A vacuum valve's end cap has a pilot of 60.9 mm diameter and 7.5 mm length beyond a 63 mm shoulder, and needs a line flange welded to it on the vacuum side. Measured from the back on that shoulder, the flange follows ISO 1609 for ISO-K 63: 95 mm outside, sealing face at 12 mm, recess 70 mm by 4.5 mm deep, a 2 mm deep groove in the back for claws covering at least 80 to 90 mm diameter, and a 3 mm wide rim groove centred at 7 mm. It seals down to 1e-6 mbar against an O-ring on the face, is baked at 150 °C, and is needed 4,000 times a year.

Nearly every size here comes from the standard, so what remains is the stock, the weld and the face. Thick 304 tube suits a ring with a 61 mm hole: little is cut away, and wrought steel has no casting pores under the seal.

The socket has 0.1 mm play on the pilot. Its inner end is the recess floor, 7.5 mm from the back, so the pilot ends flush there and a torch can reach the seam through the open recess.

The claw groove runs from 76 to 90 mm, 2 mm further in than the claws need, and still leaves a land 7 mm wide round the socket. The rim groove is half round, 1.5 mm deep. The rim's edges and the mouths of recess and socket are broken by 0.4 mm. The ring is polished except for the sealing face, which keeps its concentric turning marks, since a scratch across them would be a leak path.

CAD program (OpenSCAD, mm):

```openscad
// Flange. The back is z = 0, the sealing face is on top.

$fn = 192;

eps = 0.01;

EDGE = 0.4;  // break on turned edges
FLANGE_D = 95;
FLANGE_T = 12;
RECESS_D = 70;
RECESS_H = 4.5;
CLAW_OD = 90;
CLAW_ID = 76;
CLAW_H = 2;
RIM_GROOVE_W = 3;
RIM_GROOVE_AT = 5;
SOCKET_D = 61;

// The turned section: x is the radius, y the height.
module body_section() {
    polygon([
        [SOCKET_D / 2 + EDGE, 0],
        [FLANGE_D / 2 - EDGE, 0],
        [FLANGE_D / 2, EDGE],
        [FLANGE_D / 2, FLANGE_T - EDGE],
        [FLANGE_D / 2 - EDGE, FLANGE_T],
        [RECESS_D / 2 + EDGE, FLANGE_T],
        [RECESS_D / 2, FLANGE_T - EDGE],
        [RECESS_D / 2, FLANGE_T - RECESS_H],
        [SOCKET_D / 2, FLANGE_T - RECESS_H],
        [SOCKET_D / 2, EDGE]
    ]);
}

module flange() {
    rotate_extrude()
        difference() {
            body_section();
            // claw groove in the back
            translate([CLAW_ID / 2, -eps])
                square([(CLAW_OD - CLAW_ID) / 2, CLAW_H + eps]);
            // round groove in the rim
            translate([FLANGE_D / 2, FLANGE_T - RIM_GROOVE_AT])
                circle(d = RIM_GROOVE_W, $fn = 96);
        }
}

flange();
```
